- First gear of a small servo drive; it sits on the motor's shaft and must neither slip nor creep along it.
- Heights count from the motor's front face. The shaft is 1.0 mm thick and ends at 3.9. A boss round it, 4 mm wide, ends at 1.2.
- It drives a brass wheel of 27 teeth, module 0.3, 20°, profile shift -0.4, whose axis is 5.25 mm away and whose teeth lie from 2.15 to 2.95.
- Reduction wanted: at least 3.3 to 1.
- Motor and pinion go in together from below, through a 4.02 mm hole.
- The motor may sink 0.2 mm if its glue fails, and the mesh must survive that.
- 25,000 rpm free, 6.9 mN m stalled, greased.
- 3,000 a year.

Eight teeth give 27/8 = 3.375 to 1 and suit the 5.25 mm centre distance exactly. Nine would give only 3.0. So few teeth are weak at the root, so I shift the profile out by 0.4 to match the wheel. The outside diameter becomes 3.18 mm, which passes the 4.02 mm hole.

The tooth load is small: 6.9 mN m / 1.2 mm = 5.8 N at stall. Brass carries that, and it turns, reams and hobs quickly from rod.

The bore is 0.985 mm, a press fit on the 1 mm shaft, with 0.45 mm of metal left under the teeth. I make the pinion 2 mm long, although the wheel is only 0.8 mm wide. The extra length gives the press fit its grip. Set from 1.8 to 3.8, it still covers the whole wheel if the motor sinks 0.2 mm.

The part in OpenSCAD (millimetres):

```openscad
// Motor pinion. Its lower end lies at z = 0, which is 1.8 above the motor's front face.

$fn = 96;
eps = 0.01;

MODULE = 0.3;
PINION_TEETH = 8;
BACKLASH = 0.018;
PRESSURE_ANGLE = 20;
SHIFT = 0.4;  // pinions are shifted out and wheels in
TOPPING = 0.1;  // in modules, leaves a land on the pinions' teeth
PINION_D = MODULE * (PINION_TEETH + 2 * (1 + SHIFT - TOPPING));
PINION_L = 2;
MOTOR_SHAFT_D = 1;
MOTOR_PRESS = 0.015;
ARC_STEPS = 12;

function polar(r, angle) = r * [cos(angle), sin(angle)];

// Points along the arc from p[0] through p[1] to p[2], for arcs under half a turn.
function three_point_arc(p) =
    let (
        u = p[1] - p[0],
        v = p[2] - p[0],
        uu = u * u,
        vv = v * v,
        centre = p[0] + [v.y * uu - u.y * vv, u.x * vv - v.x * uu] / (2 * cross(u, v)),
        a = p[0] - centre,
        b = p[2] - centre,
        from = atan2(a.y, a.x),
        sweep = atan2(cross(a, b), a * b)
    )
    [for (i = [0:ARC_STEPS]) centre + polar(norm(a), from + sweep * i / ARC_STEPS)];

// Involute teeth on a blank of that outside diameter; one tooth points along X.
module teeth(m, count, shift, outside, thinning) {
    alpha = PRESSURE_ANGLE;
    pitch = m * count / 2;
    base = pitch * cos(alpha);
    root = pitch - m * (1.25 - shift);
    tip = outside / 2;
    thickness = m * (PI / 2 + 2 * shift * tan(alpha)) - thinning;
    start = max(base, root);
    flank = [
        for (r = [start, start + (tip - start) * 0.4, tip])
            let (roll = acos(base / r))
            [r, (thickness / (2 * pitch) + tan(alpha) - tan(roll)) * 180 / PI - alpha + roll]
    ];
    foot = flank[0][1];
    land = flank[2][1];
    step = 360 / count;

    polygon([
        for (k = [0:count - 1])
            let (middle = k * step)
            each [
                if (start > root) polar(root, middle - foot),
                each three_point_arc([for (f = flank) polar(f[0], middle - f[1])]),
                for (i = [1:ARC_STEPS - 1])
                    polar(tip, middle + land * (2 * i / ARC_STEPS - 1)),
                each three_point_arc([for (i = [2:-1:0]) polar(flank[i][0], middle + flank[i][1])]),
                if (start > root) polar(root, middle + foot)
            ]
    ]);
}

module pinion() {
    difference() {
        linear_extrude(PINION_L)
            teeth(MODULE, PINION_TEETH, SHIFT, PINION_D, BACKLASH);
        translate([0, 0, -eps])
            cylinder(h = PINION_L + 2 * eps, d = MOTOR_SHAFT_D - MOTOR_PRESS);
    }
}

pinion();
```
